- Four posts hang a drone's battery tray below its hub, and pass landing and payload loads up to it.
- Datum: tray's top face, z = 0. The hub plate's underside is at z = 142. Both sheets are 2 mm thick, with a 5.5 mm hole on the post's axis.
- Beyond each sheet, on the same axis, is an M5 thread that takes 9 mm: in a hub web above, in a foot below.
- Loads on each post: 650 N push on landing, 100 N pull from the payload.
- The post must be tightened by hand tools in a narrow space, and come out again for repair.
- Room round the axis: 28 mm across with the cover on that encloses tray and posts. The cover is off whenever a post is turned, and the post's outer side is then open.
- Rotor vibration.
- 80 a year.

Each end has to clamp a thin sheet against a threaded neighbour, so I use M5 studs, 25 mm long. They put 9 mm into the neighbour, 2 mm through the sheet and 14 mm into the post, whose threads are 16 mm deep. Locking patches on the studs keep the rotors' vibration from working them loose.

The post is a sawn length of thick-walled 6061 tube, 12 mm outside, faced to 142 mm and tapped at both ends. The diameter gives the sheet a broad shoulder to sit on. A round post can't be gripped by a spanner, so a 4 mm cross hole at mid-length takes a tommy bar.

Stress is small: 650 N on the 66 mm² left at the cross hole is 10 MPa. Buckling is remote too, at about 34 kN with both ends taken as hinged.

CAD program (OpenSCAD, mm):

```openscad
// Load post.

$fn = 96;

LEAD_IN = 0.5;
PITCH = [[2.5, 0.45], [3, 0.5], [4, 0.7], [5, 0.8], [6, 1.0]];
LOWER_Z = 188;
LOAD_POST_D = 12;
LOAD_THREAD_L = 16;
TOMMY_D = 4;
TRAY_Z = 44;
TRAY_T = 2;
TRAY_TOP = TRAY_Z + TRAY_T;
LOAD_POST_L = LOWER_Z - TRAY_TOP;
eps = 0.01;

// A post that is bored through and tapped at both ends.
module pillar(diameter, length, thread, thread_l, edge) {
    r = diameter / 2;
    difference() {
        rotate_extrude()
            polygon([
                [0, 0], [r - edge, 0], [r, edge],
                [r, length - edge], [r - edge, length], [0, length]
            ]);
        translate([0, 0, -eps])
            cylinder(d = thread - lookup(thread, PITCH), h = length + 2 * eps);
        for (z = [-eps, length - thread_l])
            translate([0, 0, z])
                cylinder(d = thread, h = thread_l + eps);
    }
}

difference() {
    pillar(LOAD_POST_D, LOAD_POST_L, 5, LOAD_THREAD_L, LEAD_IN);
    translate([0, 0, LOAD_POST_L / 2])
        rotate([90, 0, 0])
            cylinder(d = TOMMY_D, h = LOAD_POST_D + 2 * eps, center = true);
}
```
